- Links two carriages of a ring that rolls round a 1220 mm pipe. Two arms side by side make a frame; 240 arms a year.
- Datum: pipe axis, angles from the first hinge.
- Hinges at radius 700 mm, at 0° and 49°. Each has a pressed bush of 9 mm outside diameter with a flange 3.4 mm thick.
- At one end, arm and flange together enter a slot 17.2 mm wide that is 14 mm deep behind the hinge.
- Three cross rods with 5 mm ends join the pair at radius 717 mm, at 6°, 8.4° and 43.6°.
- Pull between the hinges: up to 550 N.
- Crews lift the frame on the pipe: leave 30 mm for gloved fingers beneath.
- Outdoors; low mass matters.

A straight bar between the hinges would carry pure tension, but at 22 mm deep it would pass 16 mm from the pipe. I curve the arm at 700 mm radius instead, which leaves 79 mm for fingers.

The price is bending. The arc stands 63 mm off the line of pull, so 550 N gives 35 N m. A section 22 mm deep and 12.7 mm thick has 1024 mm³, and the stress is 34 MPa, low for 6061.

With its bush flange the arm is 16.1 mm wide and enters the 17.2 mm slot. The ends are rounded to 11 mm about the hinge, so they turn clear of the slot's bottom.

The rods sit outside the band, at 717 mm. Two low bosses rise to 724 mm and keep about 4 mm of metal outside each 5.2 mm hole.

Laser cutting gives the whole outline from plate. The bush holes are then reamed, and the edges chamfered for the hand.

The model, in FreeCAD:

```python
"""Arm."""

import math
import FreeCAD as App
import Part
from FreeCAD import Vector

HINGE_R, HINGE_FROM, HINGE_TO = 700, 19, 68  # the hinges of one arm: radius, and degrees from the main carriage
ARM_T = 12.7
ARM_DEPTH = 22
ARM_SPAN = HINGE_TO - HINGE_FROM
ROD_OUT = 17
ROD_ANGLES = (6, 8.4, 43.6)
ROD_BOSS_OUT, ROD_BOSSES = 24, ((4.9, 9.2), (42.8, 44.4))
BUSH_D = 9


def polar(r, degrees):
    return r * math.cos(math.radians(degrees)), r * math.sin(math.radians(degrees))


def on_arm(out, degrees):
    """A point of the arm, whose origin is its first hinge."""
    x, y = polar(HINGE_R + out, 90 - degrees)
    return Vector(x, y - HINGE_R, 0)


ARM_HINGES, ARM_RODS = [on_arm(0, 0), on_arm(0, ARM_SPAN)], [on_arm(ROD_OUT, a) for a in ROD_ANGLES]
ARM_HOLES = [(BUSH_D, ARM_HINGES), (5.2, ARM_RODS)]


def upright_edges(shape, out):
    """The upright edges at a distance outside the hinge radius, without those at the arm's ends."""
    edges = []
    for e in shape.Edges:
        c = e.CenterOfMass
        if (
            abs(c.z - ARM_T / 2) < 0.01
            and abs(math.hypot(c.x, c.y + HINGE_R) - HINGE_R - out) < 0.01
            and 20 < c.x < ARM_HINGES[1].x - 10
        ):
            edges.append(e)
    return edges


def make_arm():
    r = ARM_DEPTH / 2
    outer = [on_arm(r, ARM_SPAN * k / 2) for k in range(3)]
    inner = [on_arm(-r, ARM_SPAN * k / 2) for k in range(3)]
    start_tip = ARM_HINGES[0] + Vector(-r, 0, 0)
    end_tip = ARM_HINGES[1] + Vector(*polar(r, -ARM_SPAN), 0)
    side = Part.Wire([
        Part.Arc(*outer).toShape(),
        Part.Arc(outer[2], end_tip, inner[2]).toShape(),
        Part.Arc(inner[2], inner[1], inner[0]).toShape(),
        Part.Arc(inner[0], start_tip, outer[0]).toShape(),
    ])
    arm = Part.Face(side).extrude(Vector(0, 0, ARM_T))

    bosses = []
    for a, b in ROD_BOSSES:
        corners = [on_arm(0, a - 0.7), on_arm(ROD_BOSS_OUT, a), on_arm(ROD_BOSS_OUT, b), on_arm(0, b + 0.7)]
        boss = Part.Face(Part.makePolygon(corners + corners[:1])).extrude(Vector(0, 0, ARM_T))
        bosses.append(boss.makeFillet(3, upright_edges(boss, ROD_BOSS_OUT)))
    arm = arm.multiFuse(bosses).removeSplitter()
    arm = arm.makeFillet(4, upright_edges(arm, r))

    holes = [Part.makeCylinder(d / 2, ARM_T, p) for d, points in ARM_HOLES for p in points]
    return arm.cut(holes)


result = make_arm()
Part.show(result)
```
